An upright spring leaf helps to guide each corner of a vibration table. Its lower end needs a firm foot on a pedestal.

- Datum: the middle of the pedestal's top, which has two M10 threads, 41 mm to each side along the leaf's width.
- The leaf is 150 mm wide. Its inner face stands 25.5 mm out from the line of those threads, and it must begin to bend 30 mm above the pedestal.
- A bar 25 mm high presses the leaf on from outside, with four M10 screws at a pitch of 41 mm, 12.5 mm below the bending line.
- The leaf pulls along its width with up to 2.75 kN, 90 mm above the pedestal, reversing all the time. Nothing may slip.
- Quantity: forty a year.

Two sets of M10 have to cross in a small block without meeting. The upright screws stand at 41 mm on each side, midway between the level threads at 20.5 and 61.5 mm, which leaves 10 mm of metal between them.

The block is aluminium 6061 bar, sawn to 35 x 30 x 160 mm, drilled and tapped on two faces. The 30 mm height puts its top edge on the bending line, and the length supports the leaf's full width with 5 mm over at each end. The 35 mm of width hold the upright screws' heads and the level threads, which are 17 mm deep for a good hold in aluminium.

Friction carries the load. Two M10 at about 30 kN each, with a coefficient of 0.15, hold 9 kN against 2.75 kN.

The part in CadQuery (millimetres):

```python
"""Guide base."""

import cadquery as cq

PITCH = {3: 0.5, 4: 0.7, 5: 0.8, 6: 1, 8: 1.25, 10: 1.5, 12: 1.75, 16: 2, 20: 2.5}
CORE = {3: 2.5, 4: 3.3, 5: 4.2, 6: 5, 8: 6.8, 10: 8.5, 12: 10.2, 16: 14, 20: 17.5}  # tap drills
CLEAR = {3: 3.4, 4: 4.5, 5: 5.5, 6: 6.6, 8: 9, 10: 11, 12: 13.5, 16: 17.5}
DRILL_POINT = 0.3  # of the diameter, 118 degrees
LINER_T = 0.5
BAR_W = 25
BAR_PITCH = 41
BASE_W, BASE_H, BASE_L, BASE_BOLTS = 35, 30, 160, 2 * BAR_PITCH
UPRIGHT_U = BAR_W + LINER_T


def row(pitch, count):
    return [(k - (count - 1) / 2) * pitch for k in range(count)]


def tapped(d, depth, origin):
    """Blind threads; the tap drill runs three pitches further."""
    core = CORE[d]
    drill_depth = depth + 3 * PITCH[d]
    return (
        cq.Workplane("XY", origin=origin)
        .polyline([
            (0, 0),
            (0, d / 2),
            (-depth, d / 2),
            (-depth, core / 2),
            (-drill_depth, core / 2),
            (-drill_depth - DRILL_POINT * core, 0),
        ])
        .close()
        .revolve(360, (0, 0, 0), (1, 0, 0))
    )


BAR_HOLES = row(BAR_PITCH, 4)

base = (
    cq.Workplane("XY")
    .moveTo(UPRIGHT_U - BASE_W / 2, 0)
    .rect(BASE_W, BASE_L)
    .pushPoints([(0, v) for v in row(BASE_BOLTS, 2)])
    .circle(CLEAR[10] / 2)
    .extrude(BASE_H)
)
for v in BAR_HOLES:
    base = base.cut(tapped(10, 17, (UPRIGHT_U, v, BASE_H - BAR_W / 2)))

result = base
```
